A mower's cutting deck hangs on pairs of steel links. At each end of a pair a short shaft joins the two links and turns in a block. Four shafts go into each mower, 12,000 a year.

Measured from the shaft's middle:

- The block has two polymer bushes of 10.03 mm bore, lying between about 19 and 28 mm on each side.
- The links are 3 mm thick with 8 mm holes. Their inner faces stand at 28 mm.
- Both links must stay at the same angle, so that a knock on one side leaves the deck level: 50 N at 160 mm, which is 8 N m between them.
- Load across the shaft: up to 300 N when the lift drives against a jam.
- The links must not work off sideways, yet must come off for new bushes.
- Clippings, water, no grease.

The hard demand is the 8 N m between the links, because a plain pin would let them turn separately. Each end therefore has a knurled spigot of 8.06 mm that is pressed into the link's 8 mm hole. I check the twist as if one shaft took it all: round the M5 thread the spigot is a tube of about 8 x 5 mm, and sees some 90 MPa. The grip of the knurl itself has to be tested.

The journal between the spigots is ground to 9.95 mm for the bushes, and is 56 mm long. Its shoulders set the links' distance, so pressing them home can't pinch the block.

An M5 thread in each end takes a screw that holds the link against the shoulder. The spigot ends 0.2 mm short of the link's outer face, so the screw's head bears on the link.

Stainless 303 turns and taps easily, and runs wet without rusting.

CAD program (build123d, mm):

```python
"""Link shaft."""

import math
from collections import namedtuple
from build123d import *

PITCH = {3: 0.5, 4: 0.7, 5: 0.8, 14: 1.5, 16: 1.5}
PIN_D = 10
PIN_PLAY = 0.05
LINK_T = 3
LINK_X = 28
LINK_HOLE = 8
SPIGOT_GRIP, SHAFT_END = 0.06, LINK_X + LINK_T - 0.2  # knurled spigots lock each pair of links to its shafts, so that the deck stays level
UP = Vector(0, 0, 1)
CUT = Mode.SUBTRACT


def tan(degrees):
    return math.tan(math.radians(degrees))


def turned(profile):
    """An (r, z) profile revolved about z."""
    return Solid.revolve(Face(Wire.make_polygon([(r, 0, z) for r, z in profile])), 360, Axis.Z)


Bore = namedtuple("Bore", "kind at way d depth point", defaults=[140])  # kind: drill and tap end in the drill's point; ream ends in a shallow cone, 1 deep; bore has a flat floor; chamfer is a cone of 90 degrees


def drilled_depth(hole):
    """How deep the drill's full diameter goes."""
    return hole.depth + (1.6 * PITCH[hole.d] if hole.kind == "tap" else 1 if hole.kind == "ream" else 0)


def bored(holes):
    """What the tools take out."""
    shapes = []
    for hole in holes:
        r, core = hole.d / 2, (hole.d - PITCH[hole.d] * (hole.kind == "tap")) / 2 if hole.kind == "tap" else hole.d / 2
        deep = drilled_depth(hole)
        profile = [(0, -2), (r, -2), (r, hole.depth), *([(core, hole.depth), (core, deep)] if hole.kind == "tap" else []), (0, deep + core / tan(hole.point / 2) * (hole.kind in ("tap", "drill")))]
        shapes.append(Plane(hole.at, z_dir=hole.way) * turned([(0, -0.4), (deep + 0.4, -0.4), (0, deep)] if hole.kind == "chamfer" else profile))
    return shapes


SHAFT_HOLES = [Bore("tap", (0, 0, s * SHAFT_END), UP * -s, 5, 13.3) for s in (1, -1)]
SPIGOT_R, JOURNAL_R = (LINK_HOLE + SPIGOT_GRIP) / 2, PIN_D / 2 - PIN_PLAY / 2
SHAFT_PROFILE = [(SPIGOT_R - 0.3, SHAFT_END), (SPIGOT_R, SHAFT_END - 0.5), (SPIGOT_R, LINK_X), (JOURNAL_R - 0.3, LINK_X), (JOURNAL_R, LINK_X - 0.6)]  # one end

with BuildPart() as shaft:
    with BuildSketch(Plane.XZ):
        Polygon((0, SHAFT_END), *SHAFT_PROFILE, *((r, -z) for r, z in reversed(SHAFT_PROFILE)), (0, -SHAFT_END), align=None)
    revolve(axis=Axis.Z)
    add(bored(SHAFT_HOLES), mode=CUT)

result = shaft.part
```
